A guide robot has a fixed arm on its left side, purely for looks, and this is the arm's visible outer part. It sits on a flat black plate whose outline joins three circles by tangents, with a hollow of 157.5 mm radius ahead of the second: with the datum at the shoulder on the plate's outer face, x forward and y up, their radii are 63.5, 50.5 and 20.5 mm, about (0, 0), (-58, -168) and (-40, -376). Screws of 3.5 mm come through the plate at (±22, 0) and (-58, -168) and stand 11 mm out of it; a light ring, 70 mm outside and 58 inside, is stuck on at the second circle's centre, with a plug that needs a 9 x 5 mm way through. It may stand out by 40 mm at most, people lean on it with up to 60 N, and 500 a year are wanted.

No screws may show, so the cover is a closed shell held from behind: an ABS moulding with a 2.5 mm wall, painted.

It stands 15 mm out from the plate. That is enough for bosses 12.5 mm deep, so the screws' 11 mm fit with 1.5 mm of room at the end, and it keeps well inside the 40 mm allowed. Three bosses of 7 mm with a 2.9 mm pilot take thread-forming screws.

The outline is 1.5 mm larger than the plate all round, so the plate reads as a shadow line and small offsets don't show. The sides lean in by about 3° for the mould, and the outer edge has a 7 mm radius, which is kind to people brushing past. At the elbow that still leaves a flat face about 88 mm across for the 70 mm ring. A 9 x 5 slot under the ring's band hides its lead.

The part in build123d (millimetres):

```python
"""Left arm cover, drawn as the right one and mirrored at the end.
z = 0 is the back of the 5 mm plate, so the datum on the plate's outer face lies at z = 5."""

import math
from functools import cache
from build123d import *

THIN = 2.5  # wall
DRAFT = 0.75
ARM_ELBOW, ARM_TIP, ARM_RADII = (58, -168), (40, -376), (65, 52, 22)
ARM_T, ARM_PLATE_T, ARM_RING = 15, 5, (70, 58, 2.5)
ARM_SCREWS = [(-22, 0), (22, 0), ARM_ELBOW]
PILOT = {2.9: 2.4, 3.5: 2.9, 4.2: 3.5}  # thread-forming screws in plastic
UP = (0, 0, 1)


def sin(angle):
    return math.sin(math.radians(angle))


def cos(angle):
    return math.cos(math.radians(angle))


def tan(angle):
    return math.tan(math.radians(angle))


def polar(r, angle, about=(0, 0)):
    return about[0] + r * cos(angle), about[1] + r * sin(angle)


def rounded(points):
    """A face inside corners (u, v) or (u, v, radius)."""
    runs = []
    for before, corner, after in zip(points[-1:] + points[:-1], points, points[1:] + points[:1]):
        at = Vector(corner[:2])
        a, b = (Vector(before[:2]) - at).normalized(), (Vector(after[:2]) - at).normalized()
        half = a.get_angle(b) / 2
        r = corner[2] if len(corner) > 2 else 0
        runs.append([at + a * (r / tan(half)), at + (a + b).normalized() * (r / sin(half) - r), at + b * (r / tan(half))] if r else [at])
    edges = []
    for run, following in zip(runs, runs[1:] + runs[:1]):
        if len(run) == 3:
            edges.append(Edge.make_three_point_arc(*run))
        if (run[-1] - following[0]).length > 1e-6:
            edges.append(Edge.make_line(run[-1], following[0]))
    face = Face(Wire(edges))
    return face if face.normal_at().Z > 0 else -face


def prism(plane, face, start, end):
    return Solid.extrude(plane.offset(start) * face, plane.z_dir * (end - start))


def rod(at, way, d, length, draft=0):
    plane = Plane(origin=at, z_dir=way)
    return Solid.make_cone(d / 2, d / 2 + length * tan(draft), length, plane) if draft else Solid.make_cylinder(d / 2, length, plane)


def boss(at, way, screw, length):
    """A screw boss, from its mouth to its root."""
    return rod(at, way, 2 * screw, length, DRAFT) - rod(at, way, PILOT[screw], length, -0.55)


def oblong(x0, x1, y0, y1, r=0):
    return rounded([(x0, y0, r), (x1, y0, r), (x1, y1, r), (x0, y1, r)])


def taper(*sections):
    """A ruled solid through faces, each given with its height."""
    return Solid.make_loft([(Pos(0, 0, z) * face).outer_wire() for face, z in sections], ruled=True)


def cut(*tools):
    add(list(tools), mode=Mode.SUBTRACT)


def mirrored(piece, about=Plane.YZ):
    with BuildPart() as other:
        add(piece.mirror(about))
    return other.part


def arm_outline(inset):
    """Shoulder, elbow and tip circles, joined by tangents."""
    (shoulder, elbow, tip), discs = ARM_RADII, [(0, 0), ARM_ELBOW, ARM_TIP]

    def tangent(first, second, side):
        run = Vector(discs[second]) - Vector(discs[first])
        turn = math.degrees(math.atan2(run.Y, run.X) + side * math.acos((ARM_RADII[first] - ARM_RADII[second]) / run.length))
        return Vector(polar(1, turn)), Vector(polar(1, turn)).dot(Vector(discs[first])) + ARM_RADII[first] - inset

    lines = [(Vector(0, 1), shoulder - inset), tangent(0, 1, -1), tangent(1, 2, -1), (Vector(0, -1), tip - ARM_TIP[1] - inset), tangent(1, 2, 1), tangent(0, 1, 1)]
    radii = [shoulder - inset, 3 * elbow + inset, tip - inset, tip - inset, elbow - inset, shoulder - inset]
    corners = []
    for (m, p), (n, q), r in zip(lines, lines[1:] + lines[:1], radii):
        det = m.X * n.Y - m.Y * n.X
        corners.append(((p * n.Y - q * m.Y) / det, (m.X * q - n.X * p) / det, r))
    return rounded(corners)


@cache
def arm_form(inset):
    top = ARM_PLATE_T + ARM_T - inset
    with BuildPart() as form:
        add(taper((arm_outline(inset - 0.6), ARM_PLATE_T - 12), (arm_outline(inset + 0.75), top)))
        fillet(form.faces().sort_by(Axis.Z)[-1].edges(), 7 - inset)
    return form.part


RING_SLOT = (9, 5)


@cache
def make_right_arm_cover():
    with BuildPart() as arm:
        add(arm_form(0))
        split(bisect_by=Plane.XY.offset(ARM_PLATE_T))
        cut(arm_form(THIN))
        add([boss((*at, ARM_PLATE_T), UP, 3.5, ARM_T - THIN + 0.5) for at in ARM_SCREWS])
        x, y = ARM_ELBOW[0], ARM_ELBOW[1] + sum(ARM_RING[:2]) / 4
        cut(prism(Plane.XY, oblong(x - RING_SLOT[0] / 2, x + RING_SLOT[0] / 2, y - RING_SLOT[1] / 2, y + RING_SLOT[1] / 2, 1), ARM_T, 2 * ARM_T))
    return arm.part


@cache
def make_left_arm_cover():
    return mirrored(make_right_arm_cover())


result = make_left_arm_cover()
```
